After an optical head has been tilted by hand, it must be locked without shifting. A thumb screw in the fixed plate will pinch a piece fastened to the moving plate. Design that piece.

Origin at the thumb screw, x toward the fastening:
- Fastening: M2 threads in the moving plate at x = 19 and 25 mm.
- Tilt pivot at (13.5, −14.1); the head swings ±5° about it.
- Thumb screw: M3, with a 5 mm shoulder that presses toward the fixed plate.
- The plates are 0.4 mm apart. While unlocked, the piece must not touch the fixed plate.
- Locking may load the head's bearing with no more than 1 N across the gap.
- The fixed plate has room for the M2 screw heads.

Two per machine, 120 a year, indoors.

Locking without a shift calls for a piece that is soft across the gap and stiff in its own plane: a flat blade. Spring stainless 301, 0.2 mm thick and laser cut, leaves 0.2 mm of air in the 0.4 mm gap.

The strip is 5 mm wide, and its first screw is 19 mm from the lock. In 0.3 mm sheet, which leaves 0.1 mm of air, pressing it down takes 0.1 N as a free cantilever. But the shoulder keeps its end flat, so the strip bends only between the edges of the 5 mm shoulder and the 4 mm screw head: 19 − 2.5 − 2 = 14.5 mm, which takes about 0.9 N. At one end of the swing the shoulder stands 1.2 mm nearer the screw, and the force is about 1.1 N, 0.1 N more than allowed. So the sheet is 0.2 mm: pressed down through its 0.2 mm of air over the shortest length, 14.5 − 1.2 = 13.3 mm, it takes 12 × 193,000 × (5 × 0.2³ / 12) × 0.2 / 13.3³ = 0.7 N at most.

The thumb screw passes through a slot, because the blade swings with the head. The pivot is 19.5 mm away, so the swing is 19.5 × sin 5° = 1.7 mm each way. The slot is 7 × 3.3 mm and lies square to the line from the pivot, at 44° to the strip. A rim 1.3 mm wide around it gives the shoulder metal to pinch.

The model, in FreeCAD:

```python
"""Pitch blade."""

import FreeCAD as App
import Part
from FreeCAD import Vector
from math import atan2, degrees

CLEAR = {2: 2.4, 2.5: 2.9, 3: 3.4, 4: 4.5, 6: 6.6}
PITCH_LOCK = (4.5, 19)
BLADE_T, BLADE_W, BLADE_SCREWS, BLADE_SLOT, BLADE_RIM = 0.2, 5, (19, 25), (7, 3.3), 1.3
BLADE_HEADING = {"pitch": -57, "yaw": 175}
YAW_LOCK = (0, -18.5)
LOCK_AT = {"pitch": PITCH_LOCK, "yaw": YAW_LOCK}
kind = "pitch"


def slot_plate(length, width):
    """Round-ended plate along x, centred on the origin, of overall length and width."""
    r = width / 2
    c = length / 2 - r
    wire = Part.Wire([
        Part.LineSegment(Vector(-c, -r, 0), Vector(c, -r, 0)).toShape(),
        Part.Arc(Vector(c, -r, 0), Vector(c + r, 0, 0), Vector(c, r, 0)).toShape(),
        Part.LineSegment(Vector(c, r, 0), Vector(-c, r, 0)).toShape(),
        Part.Arc(Vector(-c, r, 0), Vector(-c - r, 0, 0), Vector(-c, -r, 0)).toShape(),
    ])
    return Part.Face(wire).extrude(Vector(0, 0, BLADE_T))


x, y = LOCK_AT[kind]
slot = degrees(atan2(y, x)) + 90 - BLADE_HEADING[kind]

blade = slot_plate(BLADE_SCREWS[1] + BLADE_W, BLADE_W).translated(Vector(BLADE_SCREWS[1] / 2, 0, 0))
rim = slot_plate(*(size + 2 * BLADE_RIM for size in BLADE_SLOT)).rotated(Vector(0, 0, 0), Vector(0, 0, 1), slot)
opening = slot_plate(*BLADE_SLOT).rotated(Vector(0, 0, 0), Vector(0, 0, 1), slot)
holes = [Part.makeCylinder(CLEAR[2] / 2, BLADE_T, Vector(run, 0, 0)) for run in BLADE_SCREWS]

result = blade.fuse(rim).removeSplitter().cut([opening] + holes)
Part.show(result)
```
